The motor of a prosthetic thumb rides inside the thumb and walks round a fixed gear. This part holds that gear and the thumb's shaft, and stands on a swinging block. 200 a year; visible on the hand.
- Datum: the thumb's axis (z); x toward its tip, y away from the block.
- Shaft: 3.97 mm, fixed here. The thumb's lugs leave 8.6 mm between them.
- Gear: 4 wide, 9.95 radius, centred, held both ways by a 3 mm dowel at radius 6, 225 degrees.
- Block's face: y = -22.6. At (x, z) it has 2 mm dowels at (-8.3, -7) and (-15.2, -7), an M2.5 thread at (-12.3, -2.8), and an M3 screw coming up at (-5.6, 1).
- Stop the thumb at -14 degrees when shut and about 61 when open; its flat floor lies 4.4 from the axis.
- Load: 24 N at 52 mm from the axis, 60 N in an overload; 208 N on the gear's dowel in use, 520 N in an overload.
- Sweat.

Everything the thumb grips passes through this one post, so it is milled in one piece from 7075, then polished because it shows. Bare 7075 pits in sweat, the more so against the bronze gear and the stainless pins, so after polishing it is anodised clear, 10 µm thick, and sealed. This closes each bore by about 0.01 mm, which still leaves the shaft 0.02 mm for its glue, and the M3 thread by 0.02 mm, which a 6g screw allows. Coat and stainless steel are both slow to set a retaining compound, so it goes in with an activator.

It is 8.4 mm wide, which leaves 0.1 mm to each lug. A 4.1 mm slot takes the gear and leaves two cheeks of 2.15 mm that hold shaft and dowel on both sides. The slot's floor lies at y = -10.2, 0.25 mm beyond the teeth. The cheeks are narrowest 2 mm above it, where they are 6.5 mm deep. There 24 N × 62 mm = 1.5 N m bends the two at about 49 MPa; 60 N makes it 123 MPa.

Below the slot the post is solid and takes the M3 screw from the block in a thread 8 mm deep, right under the load. The foot is only 2.2 mm thick: its two dowels fix the position and the M2.5 screw holds it down.

A horn on the front meets the thumb's floor when it is shut, and a hip at the rear when it is open, so the stops need no extra pieces.

CAD program (build123d, mm):

```python
"""Thumb bracket. Two dowels locate it on the swing block. The thumb's base meets its horn when shut, and its hip when open."""

import math
from build123d import *

LEAD_IN = 0.3
BOND = 0.03  # on the diameter; the sealed anodic coat takes 0.01 of it
M25_CLEAR = 2.9
SHAFT_D = 4
DRIVE_PIN_D, DRIVE_PIN_R, PIN_D = 3, 6, 2
DRIVE_PIN_HOLE, PIN_HOLE = DRIVE_PIN_D + BOND, PIN_D + BOND
THUMB_RANGE = (-13, 61)
THUMB_GAP_FLOOR = 4.4
BRACKET_W, BRACKET_TOP, BRACKET_T, BRACKET_POST = 8.4, -20.4, 2.2, (-9.8, -2.6)
BRACKET_DOWELS = [(-8.3, -7), (-15.2, -7)]
BRACKET_CAP_SCREW = (-12.3, -2.8)
POST_SCREW, POST_TAPPED, POST_DRILLED = (-5.6, 1), 8, 9.5  # an M3 screw from the swing block into the post takes the grip's moment
BRACKET_LUG_R, BRACKET_PIN_ANGLE, BRACKET_SLOT_W, BRACKET_SLOT_FLOOR = 3.4, 225, 4.1, -10.2
THUMB_SHUT, HORN_FROM, HORN_TO = THUMB_RANGE[0] - 1, 3.5, 6.3  # the closing stop


def polar(radius, angle, centre=(0, 0)):
    return centre[0] + radius * math.cos(math.radians(angle)), centre[1] + radius * math.sin(math.radians(angle))


def plan(y):
    """A plane across y whose sketch axes are x and z; it extrudes toward -y, where the block lies."""
    return Plane((0, y, 0), x_dir=(1, 0, 0), z_dir=(0, -1, 0))


def span(u0, u1, v0, v1, radius=0):
    with BuildSketch(mode=Mode.PRIVATE) as sketch:
        with Locations(((u0 + u1) / 2, (v0 + v1) / 2)):
            if radius:
                RectangleRounded(abs(u1 - u0), abs(v1 - v0), radius)
            else:
                Rectangle(abs(u1 - u0), abs(v1 - v0))
    return sketch.sketch


def outline(corners):
    """A polygon from (u, v) or (u, v, corner radius)."""
    points = [c[:2] for c in corners]
    if sum(a[0] * b[1] - a[1] * b[0] for a, b in zip(points, points[1:] + points[:1])) < 0:
        points.reverse()
    with BuildSketch(mode=Mode.PRIVATE) as sketch:
        Polygon(*points, align=None)
        for corner in corners:
            if len(corner) > 2:
                fillet(sketch.vertices().sort_by_distance((*corner[:2], 0))[0], corner[2])
    return sketch.sketch


def tangent(point, centre, radius, side):
    """Where a line from point touches a circle; side 1 is anticlockwise of the point, seen from the centre."""
    du, dv = point[0] - centre[0], point[1] - centre[1]
    return polar(radius, math.degrees(math.atan2(dv, du) + side * math.acos(radius / math.hypot(du, dv))), centre)


def hole(at, way, d, depth, sink=0, mode=Mode.SUBTRACT):
    """A round hole from at along way, with a 90 degree countersink of that diameter."""
    plane = Plane(at, z_dir=way)
    add(Solid.make_cylinder(d / 2, depth, plane), mode=mode)
    if sink:
        add(Solid.make_cone(sink / 2, d / 2, (sink - d) / 2, plane), mode=mode)


def tapped(at, way, d, pitch, depth, drilled):
    """A blind thread: tapped to depth, drilled deeper."""
    hole(at, way, d, depth)
    hole(at, way, d - pitch, drilled)


def on_sole(at):
    return at[0], BRACKET_TOP - BRACKET_T, at[1]


rear, front = BRACKET_POST
half, knee, hip = BRACKET_W / 2, (front, -8), (-7.6, -3.6)
horn, nose = (polar(x, THUMB_SHUT, polar(THUMB_GAP_FLOOR, THUMB_SHUT + 90)) for x in (HORN_FROM, HORN_TO))
with BuildPart() as bracket:
    with BuildSketch(plan(BRACKET_TOP)):
        add(outline([(front, half), (rear, half), (-19.6, -2, 3), (-19.6, -7.5, 3), (-14.3, -15.6, 2), (-5.2, -14.4, 1.5), (-5.6, -7, 3), (front, -half)]))
    extrude(amount=BRACKET_T)
    with BuildSketch():
        add(outline([(0, 0), tangent(horn, (0, 0), BRACKET_LUG_R, 1), horn, (*nose, 0.8), (*knee, 3), (front, BRACKET_TOP), (rear, BRACKET_TOP), (rear, -11, 6), (*hip, 3), tangent(hip, (0, 0), BRACKET_LUG_R, -1)]))
        Circle(BRACKET_LUG_R)
    extrude(amount=half, both=True)
    with BuildSketch(plan(BRACKET_SLOT_FLOOR)):
        add(span(-20, 20, -BRACKET_SLOT_W / 2, BRACKET_SLOT_W / 2))
    extrude(amount=-20, mode=Mode.SUBTRACT)
    for at, d in (((0, 0), SHAFT_D), (polar(DRIVE_PIN_R, BRACKET_PIN_ANGLE), DRIVE_PIN_HOLE)):
        hole((*at, half), (0, 0, -1), d, BRACKET_W, d + 2 * LEAD_IN)
    for at in BRACKET_DOWELS:
        hole(on_sole(at), (0, 1, 0), PIN_HOLE, BRACKET_T, PIN_HOLE + 2 * LEAD_IN)
    hole(on_sole(BRACKET_CAP_SCREW), (0, 1, 0), M25_CLEAR, BRACKET_T)
    tapped(on_sole(POST_SCREW), (0, 1, 0), 3, 0.5, POST_TAPPED, POST_DRILLED)

result = bracket.part
```
